A lid in a vehicle's curved plastic hood is lifted at its front edge, through a finger notch 176 mm wide that would otherwise open onto the electrics. This part closes the notch from below and gives the shut lid something to rest on. Measured along the vehicle, the notch begins at x 134 and the lid's edge is at x 164.5; the hood's top there is about 1,497 mm above the floor and 3.6 mm thick. A display below leaves room down to z 1,445. A hand may lean on the lid with 100 N. It is used indoors, 40 a year.

The upper edge must follow the hood, which is straight across here but curves along the vehicle, and 40 a year pay for no mould, so the cup is printed in PA12 and dyed. Its top is shaped to the hood's underside with 0.1 mm left for adhesive.

The pocket is 48 mm long and 176 wide, with corners of 8 mm. It runs from the notch's front edge to x 182, so fingertips get 17 mm under the lid's edge. Its floor lies at z 1,465, between about 19 and 34 mm below the hood's sloping underside, which is room for a finger. The floor is 4 mm thick and ends 16 mm above the display's limit.

The rims are 10 mm wide in front and 12 at the sides, for bonding. The side rims run on under the lid, so their adhesive must end at x 160, or it would glue the lid shut. The rear one is 14 mm wide and lies under the lid, which rests on it when shut and passes a leaning hand's load into the cup.

The model, in CadQuery:

```python
"""Finger cup. Closes the finger notch from below; the lid rests on its rear rim."""

import math
import cadquery as cq

TAPER_X = 300
HOOD_STAND = (28.5, 954.5)
HOOD_WALL = 3.6
HOOD_FOOT_Z = 1040
HOOD_TAIL_X = 740
HOOD_RIBS = [  # y in front, y behind, x at the foot, knee x, knee z, knee blend, z at the taper, peak x, peak z, tail z, blend across
    (165, 190, 29, 53, 1484, 185, 1522, 612, 1579, 1520, 45),
    (255, 340, 37, 62, 1470, 165, 1500, 600, 1554, 1482, 25),
    (340, 412, 41, 52, 1531, 110, 1550, 598, 1584, 1476, 25),
    (415, 482, 68, 79, 1511, 90, 1523, 598, 1552, 1446, 14),
    (450, 508, 98, 109, 1488, 65, 1499, 592, 1528, 1417, 0)]
LID_EDGE = [(162, 0, 1497, 1200), (166, 130, 1498, 150), (226, 216, 1504, 60), (400, 228, 1532, 150), (468, 166, 1550, 70),
            (492, 98, 1556, 9), (524, 96, 1562, 12)]
FINGER_X = 134
FINGER_Y = 88


def blended(corners, blends):
    """The corners of a polygon, with a further point before and after each."""
    out = [corners[0]]
    for a, b, c, r in zip(corners, corners[1:], corners[2:], blends):
        out += [b + (a - b).normalized() * r, b, b + (c - b).normalized() * r]
    return out + [corners[-1]]


def fair(poles):
    """The clamped, uniform cubic B-spline of the poles, drawn through its knots."""
    spans = len(poles) - 3
    points = [poles[0]]
    for k in range(1, spans):
        before, after = 0.5 / min(3, k + 1), 0.5 / min(3, spans - k + 1)
        points.append(poles[k] * before + poles[k + 1] * (1 - before - after) + poles[k + 2] * after)
    points.append(poles[-1])
    return cq.Edge.makeSpline(
        points,
        tangents=[(poles[1] - poles[0]) * 3, (poles[-1] - poles[-2]) * 3],
        parameters=[float(k) for k in range(spans + 1)],
        scale=False,
    )


def net(ribs, blends, count):
    """Sections across the vehicle, at even steps along the ribs of its right half."""
    rows = zip(*(rib.positions([k / count for k in range(count + 1)]) for rib in ribs))
    return [blended([cq.Vector(p.x, -p.y, p.z) for p in row[::-1]] + list(row), blends[::-1] + blends) for row in rows]


def hood_ribs():
    return [fair(blended([cq.Vector(foot, front, HOOD_FOOT_Z), cq.Vector(knee_x, front, knee_z), cq.Vector(TAPER_X, rear, taper_z),
                          cq.Vector(peak_x, rear, peak_z), cq.Vector(HOOD_TAIL_X, rear, tail_z)], [knee, 40, 80]))
            for front, rear, foot, knee_x, knee_z, knee, taper_z, peak_x, peak_z, tail_z, _ in HOOD_RIBS]


def hood_net():
    return net(hood_ribs(), [r[-1] for r in HOOD_RIBS[:-1]], 30)


def lifted(rows, height):
    """The sections of a skin, moved outward by height. The first and the last stay in their planes."""
    out = []
    for i, row in enumerate(rows):
        along = [b - a for a, b in zip(rows[max(i - 1, 0)], rows[min(i + 1, len(rows) - 1)])]
        if i in (0, len(rows) - 1):
            square = (row[0] - row[len(row) // 2]).cross(row[-1] - row[0])
            along = [square * math.copysign(1, square.dot(a)) for a in along]
        steps = [(b - a).normalized() for a, b in zip(row, row[1:])]
        across = [a + b for a, b in zip(steps[:1] + steps, steps + steps[-1:])]
        out.append([p + a.cross(c).normalized() * height for p, a, c in zip(row, along, across)])
    return out


def surface(rows, height):
    """The skin alone, without the flat ends of the loft."""
    loft = cq.Solid.makeLoft([cq.Wire.assembleEdges([fair(row)]) for row in lifted(rows, height)])
    return next(face for face in loft.Faces() if face.geomType() == "BSPLINE")


def outside(rows, height):
    """All that lies beyond a skin."""
    tilt = math.radians(HOOD_STAND[0])
    return cq.Solid.extrudeLinear(surface(rows, height), cq.Vector(-math.sin(tilt), 0, math.cos(tilt)) * 300)


x0, x1, floor = FINGER_X - 10, LID_EDGE[0][0] + 34, LID_EDGE[0][2] - 36

pocket = (
    cq.Workplane("XY", origin=((x0 + 10 + x1 - 14) / 2, 0, floor + 4))
    .rect(x1 - x0 - 24, 2 * FINGER_Y)
    .extrude(60)
    .edges("|Z")
    .fillet(8)
)

part = (
    cq.Workplane("XY", origin=((x0 + x1) / 2, 0, floor))
    .rect(x1 - x0, 2 * (FINGER_Y + 12))
    .extrude(60)
    .edges("|Z")
    .fillet(10)
    .cut(pocket)
    .cut(cq.Workplane(obj=outside(hood_net(), -HOOD_WALL - 0.1)))
)

result = part
```
